A dispensing machine's cabinet has two cross rails, front and rear, 936 mm apart between centres. Four girders lie across them: two carry the guide rails of a moving bridge, two carry a shelf with tanks.

- Rests on the cross rails and is welded to them. Their top face is the datum, z = 0.
- Room front to back between the outer skins: 1,197 mm, centred on the rails. The skins close the ends.
- On the bridge girders, a steel bar 30 wide and 16 high is welded along the top, with its underside at z = 60. Posts 40 mm square stand on the top near both ends.
- Moving load: 410 N anywhere between the cross rails, with at most 0.1 mm of sag.
- Tank girders: 600 N, spread out.
- Indoors, painted after welding.
- 480 a year.

Sag under the bridge decides this part, since strength is never near its limit. The bar's underside fixes the height at 60 mm. I take S235 rectangular tube, 60 x 40 x 3 mm, sawn square to 1,197 mm; it welds readily to the frame.

The tube alone, with its rounded corners, has 2.6 × 10⁵ mm⁴ and would sag 410 × 936³ / (48 × 210,000 × 2.6×10⁵) = 0.13 mm, which is too much. The welded bar works with it and brings the section to about 6.4 × 10⁵ mm⁴, so the sag is 0.05 mm. The tank load, 600 × 936 / 8 = 70 N m, stresses the bare tube to 8 MPa.

The 40 mm width matches the posts and leaves 5 mm on each side of the bar, 1 mm flat and 4 mm of rounded corner, which is room for a 3 mm fillet weld. A 5 mm hole halfway along one side lets hot air out when the ends are closed by welding. All four girders are the same, so there is one saw stop and one drilling.

The model, in build123d:

```python
"""Girder, lying along x about its own middle: the cross rails' top face is at z = -30 here."""

from build123d import *

UP = (0, 0, 1)
RIGHT = (1, 0, 0)
BACK = (0, 1, 0)
CUT = Mode.SUBTRACT
DEPTH = 1200
SKIN = 1.5
TUBE = 40
GIRDER_H = 60


def at(point, way=UP, across=None):
    """A place at point whose z looks along way."""
    return Plane(point, x_dir=across or (BACK if abs(Vector(way).X) > 0.9 else RIGHT), z_dir=way).location


def span(middle, size):
    return middle - size / 2, middle + size / 2


def rods(d, points, way, length, mode=Mode.ADD):
    with Locations(*[at(p, way) for p in points]):
        Cylinder(d / 2, length, align=(Align.CENTER, Align.CENTER, Align.MIN), mode=mode)


def drill(d, points, way, depth):
    rods(d, points, way, depth, CUT)


def prism(sketch, axis, ends, mode=Mode.ADD):
    """A sketch in (y, z), (x, z) or (x, y), extruded along x, y or z between the two ends."""
    plane, way = {"x": (Plane.YZ, RIGHT), "y": (Plane.XZ, BACK), "z": (Plane.XY, UP)}[axis]
    extrude(Pos(Vector(way) * min(ends)) * (plane * sketch), amount=abs(ends[1] - ends[0]), dir=way, mode=mode)


def windows(size, middles=((0, 0),), radius=0):
    with BuildSketch() as shape:
        with Locations(*middles):
            RectangleRounded(*size, radius) if radius else Rectangle(*size)
    return shape.sketch


def tube(width, height, wall, length):
    """Rectangular tube along x about the origin: width along y, height along z."""
    with BuildPart() as bar:
        prism(windows((width, height), radius=wall + 1), "x", span(0, length))
        prism(windows((width - 2 * wall, height - 2 * wall), radius=1), "x", span(0, length), CUT)
    return bar.part


width = TUBE
height = GIRDER_H
wall = 3
length = DEPTH - 2 * SKIN

with BuildPart() as bar:
    add(tube(width, height, wall, length))
    drill(5, [(0, -width / 2, 0)], BACK, wall)

result = bar.part
```
